The sample chamber of a spectrophotometer has a platform for cuvettes and a sliding fibre coupler. Both stand on one base, which is your part.

Datum: the hold-down screw's axis and the chamber floor; y points to the user, x to the user's left.
- **Height:** top face 12 mm above the floor. The M4 hold-down screw enters a standoff 4 mm high, which must not carry the base.
- **Feet:** three, 14 mm across, with M4 studs 7 mm long, at (47, 66), (-47, 66) and (0, -48).
- **Platform posts:** M4 studs 6 mm long at (46, 19), (-29, 19) and (8, 39).
- **Slide rail:** 9 x 75 mm, M3 screws at (-48, -44.5) and (-48, 15.5). Its stop takes an M3 screw at (-28, -41.5).
- **Spare:** an M4 thread at (0, -33).
- **Chamber walls:** x = -62.5 and x = 67.5.

Users push the coupler with up to 10 N, 20 mm above the top face. Spills are wiped up with 70% ethanol. Make 2,000 a year.

Posts, rail and stop bolt to one flat face, and the rail needs that face true. I mill the base from aluminium plate and anodise it, so that it stands up to spills and wiping.

Thickness follows from the height. The top is 12 mm above the floor and the standoff takes 4, so a 7.8 mm plate on 4.2 mm feet clears the standoff by 0.2 mm and lands on its feet first. Three feet can't rock. The plate also takes the feet's 7 mm studs without their ends standing proud.

The outline, 108 x 128 mm with 6 mm corners, is the smallest rectangle that covers all three 14 mm feet. The rail fits inside it too. At least 8 mm stays free to each chamber wall for wiping.

Feet, posts and rail screw into threads in the plate, so no nuts are needed in the 4.2 mm space below. Only the hold-down screw has a clearance hole, 4.5 mm. The spare M4 thread is included.

The model, in build123d:

```python
"""Holder base. z = 0 is the plate's underside, 4.2 above the chamber floor; the hold-down screw's axis is at x = 110, y = 417."""

from build123d import *

THICK = 2
WELL_FLOOR = 33
CLEAR_M4 = 4.5
BEAM_Y = 446
STAGE_X, STAGE_Y, STAGE_W, STAGE_L, STAGE_T, STAGE_LIFT = 110, 426, 108, 128, 7.8, 4.2  # the base stands on its feet, 0.2 clear of the hold-down standoff
STAGE_TOP = WELL_FLOOR + STAGE_LIFT + STAGE_T
STAGE_FEET, STAGE_SCREW, STAGE_SPARE = [(157, 483), (63, 483), (110, 369)], (110, 417), (110, 384)
POSTS = [(156, 436), (81, 436), (118, 456)]
PLATFORM_L = 35
GUIDE_X = 62
GUIDE_Y = 402.5
GUIDE_H = 10
COUPLER_TRAVEL = 28
RISER_L = 28
KEEPER_OUT = 1
RISER = Vector(GUIDE_X, BEAM_Y - PLATFORM_L / 2 - KEEPER_OUT - RISER_L / 2, STAGE_TOP + GUIDE_H)
ANGLE_HOLE = 13
POT_H = 4.5
POT_SET = 2.5
STOP_X, STOP_Y = 82, RISER.Y - RISER_L / 2 - COUPLER_TRAVEL - POT_H - POT_SET - THICK
GUIDE_HOLES = [(GUIDE_X, GUIDE_Y + s * 30) for s in (-1, 1)]
Z = Vector(0, 0, 1)
DOWN = (Align.CENTER, Align.CENTER, Align.MAX)


def holes(points, d, plane=Plane.XY, depth=None):
    """Round holes about a plane: depth into it, or 12 to each side."""
    with Locations(plane), Locations(*points):
        Cylinder(d / 2, depth or 24, align=DOWN if depth else Align.CENTER, mode=Mode.SUBTRACT)


def stage_outline():
    with BuildSketch() as outline:
        with Locations((STAGE_X, STAGE_Y)):
            RectangleRounded(STAGE_W, STAGE_L, 6)
    return outline.face()


STAGE_M4 = STAGE_FEET + POSTS + [STAGE_SPARE]
STAGE_M3 = GUIDE_HOLES + [(STOP_X, STOP_Y + ANGLE_HOLE)]

with BuildPart() as base:
    extrude(stage_outline(), STAGE_T, dir=Z)
    holes(STAGE_M4, 4)
    holes(STAGE_M3, 3)
    holes([STAGE_SCREW], CLEAR_M4)

result = base.part
```
